Gas, water, probes, the stirrer motor and a heating blanket connect to a bioreactor station through this left side panel. Positions are (y, z): back from the front of the body, up from the bench.
- It covers y 81 to 305, z 20 to 645, against frame flanges with M4 nuts at y 93 and 288, z 60, 365 and 615, and at 190, 37.
- A gas block lies against its inside: G1/8 fittings, hexagon 14, at 132, 494/526/558/590 and 168, 522/558; M4 threads at 117, 510 and 180, 585.
- A water block stands 3 mm off: G1/8 at 174, 78/226; G1/4, hexagon 19, at 144, 78/226; M4 at 122, 110; 178, 110; 162, 175; 178, 200.
- Fittings seal on the blocks. Blocks and attached units weigh about 5 kg.
- Sockets: M20 at 135, 455; M16 at 175/205/235, 445; 12.7 mm at 265, 445.
- Snap-in mains outlet, 32.5 x 24.8 mm, edge 2 mm, at 250, 370.
- Earth stud at 240, 190.
- Wiped with detergent; 500 yearly.

One plate holds both blocks and every socket, so they can be built up on a bench and fitted to the frame together.

The frame's flanges back the panel's front and rear edges, so it stays a flat 2 mm sheet without folds. Laser cutting makes the outline and all the holes in one operation, in true position to each other. Two millimetres is also what the outlet's snaps grip. The 5 kg puts on average 49 / 6 = 8 N of shear on a block screw.

The fittings must seat on the blocks, not on the sheet. A 14 mm hexagon is 16.2 mm over its corners and passes a 19 mm hole; a 19 mm one is 21.9 mm and passes 25 mm. The sheet then never comes between a seal and its face.

Socket holes are 0.2 mm over their threads, which locates them. Frame screws get 5 mm holes.

Paint takes the wiping. The earth stud's seat is left bare, because paint would insulate it.

CAD program (build123d, mm):

```python
"""Service panel."""

from build123d import *

LEFT, RIGHT, FRONT, BACK, DOWN, UP = (-1, 0, 0), (1, 0, 0), (0, -1, 0), (0, 1, 0), (0, 0, -1), (0, 0, 1)
CUT = Mode.SUBTRACT
M3 = (3, 0.5)
M4 = (4, 0.7)
M12_FINE = (12, 1)
G18 = (9.73, 0.907)
G14 = (13.16, 1.337)
BNC = (12.7, 0.907)
WIDTH = 460
REAR = 305
FLOOR = 20
WALL = 5
COVER_BACK = 80
SHEET = 2
BULKHEAD_Y, SHELF_Z = 55, 300
X0, X1, Z0, Z1 = WALL, WIDTH - WALL, FLOOR + SHEET, 645
PANEL_X = X0 - SHEET
EARTHS = [  # studs: piece, place, way, ring terminals. The first takes the mains earth alone; the second bonds the panels, the last the loads
    ("Shelf", (245, 250, SHELF_Z), UP, 1), ("Shelf", (270, 200, SHELF_Z - SHEET), DOWN, 4), ("Base", (300, 200, Z0), UP, 1),
    ("Rear panel", (320, REAR - SHEET, 200), FRONT, 1), ("Service panel", (X0, 240, 190), RIGHT, 1), ("Lid", (X1, 220, 210), LEFT, 1),
    ("Shelf", (275, 235, SHELF_Z), UP, 3)]
BLOCK_T, BLOCK_Y, GAS_Z, WATER_Z, AIR_GAP = 35, (110, 190), (476, 634), (55, 248), 3
BLOCK_X = X0 + BLOCK_T
GAS_Y, GAS_INLETS = 132, [590 - 32 * k for k in range(4)]
FLOW_Y, FLOW_PORTS, FLOW_SCREWS, OUTLET_Z, RELIEF_Z = 168, 92, 21.74, 522, 558
FLOW_Z = [OUTLET_Z + FLOW_PORTS, OUTLET_Z]
JACKET_Y, MAINS_WATER_Y, FEED_Z, RETURN_Z, THERMISTOR_AT = 144, 174, 226, 78, (156, 190)
HORN_Z = 355
CIRCULATOR_PORTS, CIRCULATOR_SCREWS, CUTOUT_Z, CUTOUT_PITCH = 40, 44, HORN_Z - 18, 24
HEATER_X, HEATER_Y, HEATER_D, HEATER_L, HEATER_GRUB_Z, BOND_AT = X0 + 14, 122, 16, 200, SHELF_Z + 14, (X0 + 29, 115)
VALVE_NOSE, GALLERY_X = 19, X0 + 21
BLOCK_SCREWS = {"gas": [(117, 510), (180, 585)], "water": [(122, 110), (178, 110), (162, 175), (178, 200)]}
MOTOR_SOCKET, PROBE_SOCKETS, PH_SOCKET = (135, 455), [(175 + 30 * k, 445) for k in range(3)], (265, 445)
BLANKET_AT, BLANKET_CUT = (250, 370), (32.5, 24.8)
POST_AT = (416, -110)
SADDLE_L = 130
PANEL_FIXINGS = [
    *[("Base", inner, DOWN, (x, y, Z0)) for inner, y in (("Bulkhead", 80), ("Rear panel", 288)) for x in (90, 370)],
    *[("Bulkhead", "Shelf", FRONT, (x, BULKHEAD_Y + SHEET, SHELF_Z - 17)) for x in (60, 400)],
    *[("Rear panel", "Shelf", BACK, (x, REAR - SHEET, SHELF_Z - 17)) for x in (60, 400)],
    *[(outer, inner, way, (x, y, z)) for outer, way, x in (("Service panel", LEFT, X0), ("Lid", RIGHT, X1))
      for inner, y, heights in (("Bulkhead", 93, (60, 365, 615)), ("Rear panel", 288, (60, 365, 615)), ("Base", 190, (37,)))
      for z in heights],
    *[("Roof", inner, UP, (x, y, Z1)) for inner, y in (("Bulkhead", 93), ("Rear panel", 288)) for x in (40, WIDTH - 40)],
]
COVER_FIXINGS = [
    *[(outer, "Bulkhead", way, (x, 70, z)) for outer, heights in (("Front cover", (60, 470)), ("Hood", (530, 615)))
      for way, x in ((LEFT, X0), (RIGHT, X1)) for z in heights],
    ("Front cover", "Base", RIGHT, (X1, -200, 37)),
    *[("Front cover", "Saddle", RIGHT, (X1, POST_AT[1] + s * (SADDLE_L / 2 - 15), 470)) for s in (-1, 1)],
]
FIXINGS = PANEL_FIXINGS + COVER_FIXINGS
PORT, CAVITY, SEAL_SEAT, TAPPED = (8.8, 9.5, G18, 7.5), (11, VALVE_NOSE, M12_FINE, 8), (12, 1.6, None, 0), (3.3, 12, M4, 9.5)
TAPPED_M3 = (2.5, 10, M3, 8)
GAS_DRILLINGS = [
    *[(UP, (GALLERY_X, y, GAS_Z[1]), 8.8, GAS_Z[1] - z, G18, 7.5) for y, z in ((GAS_Y, RELIEF_Z - 10), (FLOW_Y, FLOW_Z[0] - 16))],
    *[(DOWN, (GALLERY_X, y, GAS_Z[0]), 8.8, RELIEF_Z + 4 - GAS_Z[0], G18, 7.5) for y in (GAS_Y, FLOW_Y)],
    *[(BACK, (GALLERY_X, BLOCK_Y[1], FLOW_Z[0] - 12), *hole) for hole in (PORT, (7, BLOCK_Y[1] - GAS_Y, None, 0))],
    *[(LEFT, (X0, GAS_Y, z), *hole) for z in GAS_INLETS for hole in (PORT, (4, 17, None, 0))],
    *[(RIGHT, (BLOCK_X, GAS_Y, z), *CAVITY) for z in GAS_INLETS],
    *[(RIGHT, (BLOCK_X, FLOW_Y, z), *hole) for z, deep in zip(FLOW_Z, (14, 26)) for hole in (SEAL_SEAT, (4, deep, None, 0))],
    *[(RIGHT, (BLOCK_X, FLOW_Y + s * FLOW_SCREWS / 2, z), *TAPPED) for z in FLOW_Z for s in (-1, 1)],
    (LEFT, (X0, FLOW_Y, OUTLET_Z), *PORT),
    *[(LEFT, (X0, FLOW_Y, RELIEF_Z), *hole) for hole in (PORT, (4, 20, None, 0))],
    *[(LEFT, (X0, y, z), *TAPPED) for y, z in BLOCK_SCREWS["gas"]],
]
WATER_DRILLINGS = [  # the supply stands open on the circulator's suction and keeps the loop full; the valve at the top lets water and air out
    (UP, (GALLERY_X, JACKET_Y, WATER_Z[1]), 11.8, WATER_Z[1] - RETURN_Z - CIRCULATOR_PORTS + 4, G14, 10),
    (UP, (HEATER_X, HEATER_Y, HORN_Z), HEATER_D, HEATER_L + 1, None, 0),
    (UP, (*BOND_AT, HORN_Z), *TAPPED_M3),
    (RIGHT, (BLOCK_X, HEATER_Y, HEATER_GRUB_Z), 3.3, 18, M4, 15),
    (RIGHT, (BLOCK_X, *THERMISTOR_AT), *TAPPED),
    *[(BACK, (GALLERY_X, BLOCK_Y[1], z), 8.8, BLOCK_Y[1] - JACKET_Y, G18, 7.5) for z in (FEED_Z, RETURN_Z)],
    *[(LEFT, (X0, JACKET_Y, z), *hole) for z in (FEED_Z, RETURN_Z) for hole in ((11.8, 12.5, G14, 10), (7, 22, None, 0))],
    *[(LEFT, (X0, MAINS_WATER_Y, z), *hole) for z in (FEED_Z, RETURN_Z) for hole in (PORT, (4, 20, None, 0))],
    (RIGHT, (BLOCK_X, MAINS_WATER_Y, FEED_Z), *CAVITY),
    *[(RIGHT, (BLOCK_X, JACKET_Y, RETURN_Z + k * CIRCULATOR_PORTS), *hole) for k in (0, 1) for hole in (SEAL_SEAT, (7, 14, None, 0))],
    *[(RIGHT, (BLOCK_X, JACKET_Y + s * CIRCULATOR_SCREWS / 2, RETURN_Z + CIRCULATOR_PORTS / 2), *TAPPED) for s in (-1, 1)],
    *[(RIGHT, (BLOCK_X, HEATER_Y, CUTOUT_Z + s * CUTOUT_PITCH / 2), *TAPPED_M3) for s in (-1, 1)],
    *[(LEFT, (X0, y, z), *TAPPED) for y, z in BLOCK_SCREWS["water"]],
]


def seat(point, way=UP, x=None):
    """A place whose z axis points the given way."""
    return Plane(point, x or (BACK if way[0] else RIGHT), way).location


def outline(corners, plane=Plane.XY):
    """A face through corners (u, v) or (u, v, radius)."""
    with BuildSketch(plane) as sketch:
        with BuildLine():
            FilletPolyline(*[c[:2] for c in corners], radius=[c[2] if c[2:] else 0 for c in corners], close=True)
        make_face()
    return sketch.sketch


def prism(corners, low, high, plane=Plane.XY, mode=Mode.ADD):
    extrude(outline(corners, plane.offset(low)), high - low, dir=plane.z_dir, mode=mode)


def barrel(d, low, high, at=((0, 0),), mode=Mode.ADD):
    with Locations(*at), Locations((0, 0, (low + high) / 2)):
        Cylinder(d / 2, high - low, mode=mode)


def bore(d, low, high, at=((0, 0),)):
    barrel(d, low, high, at, CUT)


def fixing_holes(name, clearance=5):
    for column, d in ((0, clearance), (1, 5.4)):  # M4 screw; shank of an M4 clinch nut
        if places := [seat(f[3], f[2]) for f in FIXINGS if f[column] == name]:
            bore(d, -WALL - 1, WALL + 1, places)
    if studs := [seat(at, way) for piece, at, way, _ in EARTHS if piece == name]:
        bore(4, -SHEET, 0, studs)


SOCKETS = [seat((PANEL_X, y, z), LEFT) for y, z in (MOTOR_SOCKET, *PROBE_SOCKETS)]
PH_INPUT, BLANKET = (seat((PANEL_X, y, z), LEFT) for y, z in (PH_SOCKET, BLANKET_AT))
WATER = Pos(AIR_GAP, 0, 0)
MOUTHS = [(place * seat(at, way), way, d, cut) for place, drillings in ((Pos(), GAS_DRILLINGS), (WATER, WATER_DRILLINGS))
          for way, at, d, _, cut, _ in drillings]


def mouths(thread, *ways):
    return [place for side in ways for place, way, _, cut in MOUTHS if cut == thread and way == side]


SIDE = [(COVER_BACK + 1, FLOOR, 2), (REAR, FLOOR, 2), (REAR, Z1 - 0.5, 2), (COVER_BACK + 1, Z1 - 0.5, 2)]

with BuildPart() as panel:
    prism(SIDE, PANEL_X, X0, Plane.YZ)
    for thread, d in ((G18, 19), (G14, 25), (M4, 4.5)):
        bore(d, 0, SHEET + AIR_GAP, mouths(thread, LEFT))
    bore(20.2, -SHEET, 0, SOCKETS[:1])
    bore(16.2, -SHEET, 0, SOCKETS[1:])
    bore(BNC[0] + 0.2, -SHEET, 0, [PH_INPUT])
    with BuildSketch(BLANKET):
        RectangleRounded(*BLANKET_CUT, 1)  # IEC 60320 sheet F outlet
    extrude(amount=-SHEET, mode=CUT)
    fixing_holes("Service panel")

result = panel.part
```
